This screw drives a sliding carrier down to bend tube in a hand-worked bench machine. Heights count up from the shoulder that presses on the screw's foot.

- Thread: Tr22 x 5 in a fixed nut 32 mm high. The shoulder travels from the nut's underside to 102 mm below it.
- The frame's top lies 33 mm above the nut's underside. A 15 mm high stop nut must still fit on the thread above it at the lowest position.
- Below the shoulder: a foot 25 mm long with a 10 mm bore, then a 2 mm washer and a thin M10 nut, 5 mm high, that lift the carrier.
- Above: a 14 mm hand bar slides crosswise through the screw and must turn clear of the stop nut.
- Load: 26 kN of compression with up to 66 N m of torque.
- 300 a year, in a dusty workshop, greased.

At the lowest position the frame's top is 102 + 33 = 135 mm above the shoulder. The stop nut brings that to 150 mm, so the thread is 162 mm long.

I turn the screw from 42CrMo4. At the 16.5 mm root, 26 kN gives 122 MPa of compression and 66 N m gives 75 MPa of shear, together about 178 MPa.

Above the thread, a 16.3 mm neck lies just below the root and lets the threading tool run out. It then widens to a 25 mm head. The 14.2 mm cross hole sits at 185 mm, 50 mm above the frame at the lowest position, and leaves 5.4 mm of steel on each side.

Below the shoulder, a 10 mm pilot reaches down 33.5 mm. Foot, washer and nut take 32 mm of it. Both ends of the trapezoidal thread are chamfered to below the root, so no thin edge is left to burr.

The model, in CadQuery:

```python
"""Lead screw."""

import math
import cadquery as cq

SLIP = 0.02
THREAD_D = 22
LEAD = 5
ROOT_D = 16.5
SCREW_TIP = 1.9
FLANK = 15
THREAD_L, NECK_D, NECK_TOP = 162, 16.3, 171
THREAD_CHAMFER = (THREAD_D - NECK_D) / 2
HEAD_D, HEAD_CHAMFER, SCREW_TOP = 25, 1.5, 198
PILOT_M = 10
PILOT_L = 33.5
PILOT_CHAMFER = 1
BAR_HOLE = 14.2
BAR_AT = 185


def thread_groove(floor, mouth, tip, length):
    """The turns of a right-hand trapezoidal groove, from the radius of its floor to that of its mouth."""
    half = tip / 2 + abs(mouth - floor) * math.tan(math.radians(FLANK))
    turn = (
        cq.Workplane("XZ")
        .polyline([(floor, -tip / 2), (mouth, -half), (mouth, half), (floor, tip / 2)])
        .close()
        .sweep(cq.Workplane(obj=cq.Wire.makeHelix(LEAD, LEAD, floor)), isFrenet=True)
    )
    return [turn.translate((0, 0, k * LEAD)) for k in range(-1, math.ceil(length / LEAD) + 1)]


screw = cq.Workplane("XY").circle(THREAD_D / 2).extrude(THREAD_L).edges("%CIRCLE").chamfer(THREAD_CHAMFER)
for turn in thread_groove(ROOT_D / 2, THREAD_D / 2 + 0.5, SCREW_TIP, THREAD_L):
    screw = screw.cut(turn)

neck, head = NECK_D / 2, HEAD_D / 2
screw_head = (
    cq.Workplane("XZ")
    .polyline([(0, THREAD_L), (neck, THREAD_L), (neck, NECK_TOP), (head, NECK_TOP + head - neck), (head, SCREW_TOP - HEAD_CHAMFER),
               (head - HEAD_CHAMFER, SCREW_TOP), (0, SCREW_TOP)])
    .close()
    .revolve(360, (0, 0, 0), (0, 1, 0))
)
pilot = (PILOT_M - SLIP) / 2
screw_pilot = (
    cq.Workplane("XZ")
    .polyline([(0, -PILOT_L), (pilot - PILOT_CHAMFER, -PILOT_L), (pilot, PILOT_CHAMFER - PILOT_L), (pilot, 0), (0, 0)])
    .close()
    .revolve(360, (0, 0, 0), (0, 1, 0))
)
bar_hole = cq.Workplane("YZ", origin=(0, 0, BAR_AT)).circle(BAR_HOLE / 2).extrude(HEAD_D, both=True)

result = screw.union(screw_head).union(screw_pilot).cut(bar_hole)
```
